Design the lid that closes the screw pocket in the hub of a swinging robot arm. The pocket is 61 mm in diameter, in a steel face 68 mm across flats. In its middle stands an 18 mm post, whose top lies 6 mm below that face and is tapped M8 for one hygienic screw with a 17 mm collar. The arm works above open food and is washed with jets at up to 80 °C, so no water may reach the pocket, and the lid should be easy to see if it ever came loose. Fitters must be able to take it off without prying at the polished steel. It carries no load but its screw's; 150 are needed a year.

With no load to carry, the lid can be turned from blue acetal, which shows up among food.

A 60.9 mm spigot centres it in the pocket. It is 6 mm long, so it reaches the post, and the screw presses the lid onto steel instead of bowing it. A groove 2.6 wide and about 1.5 deep in the spigot holds an O-ring of 2 mm cord against the pocket's wall. The rim is 64 mm across and 3 thick, inside the hub's flats, and its edge is rounded by 2 so that water runs off.

At 80 °C acetal grows about 0.3 mm more than the steel across this diameter, so the spigot will grip. That and the O-ring make it hard to pull. The centre hole is therefore threaded M10: the M8 screw passes through it, and an M10 screw turned in against the post jacks the lid off.

CAD program (build123d, mm):

```python
"""Hub cover."""

from build123d import *

LEAD = 0.5  # lead-in chamfer
GROOVE_W = 2.6
GROOVE_DEPTH = 1.6
HUB_POCKET_D = 61
COVER_D, COVER_T, COVER_SPIGOT_L = 64, 3, 6
COVER_THREAD = 10  # the M8 passes through it, and an M10 screw jacks the cover off the hub's post


def outline(points, plane=Plane.XY):
    """A closed outline. A third number on a corner is its chamfer; ("R", radius) rounds it."""
    with BuildSketch() as sketch:
        with BuildLine():
            Polyline(*[p[:2] for p in points], close=True)
        make_face()
        for x, y, *edge in points:
            if edge:
                corner = sketch.vertices().sort_by_distance((x, y, 0))[0]
                fillet(corner, edge[1]) if edge[0] == "R" else chamfer(corner, edge[0])
    return plane * sketch.sketch


def section(points):
    """Half the section of a turned piece, as (radius, z)."""
    return outline(points, Plane.XZ)


def ring(bore, outside, z0, z1):
    return section([(bore / 2, z0), (outside / 2, z0), (outside / 2, z1), (bore / 2, z1)])


def hub_cover_section():
    spigot, hole = HUB_POCKET_D / 2 - 0.05, COVER_THREAD / 2
    return section([(hole, -COVER_SPIGOT_L), (spigot, -COVER_SPIGOT_L, LEAD), (spigot, 0), (COVER_D / 2, 0), (COVER_D / 2, COVER_T, "R", 2), (hole, COVER_T)])


with BuildPart() as cover:
    revolve(hub_cover_section(), Axis.Z)
    revolve(ring(HUB_POCKET_D - 2 * GROOVE_DEPTH, COVER_D, -(COVER_SPIGOT_L + GROOVE_W) / 2, -(COVER_SPIGOT_L - GROOVE_W) / 2), Axis.Z, mode=Mode.SUBTRACT)

result = cover.part
```
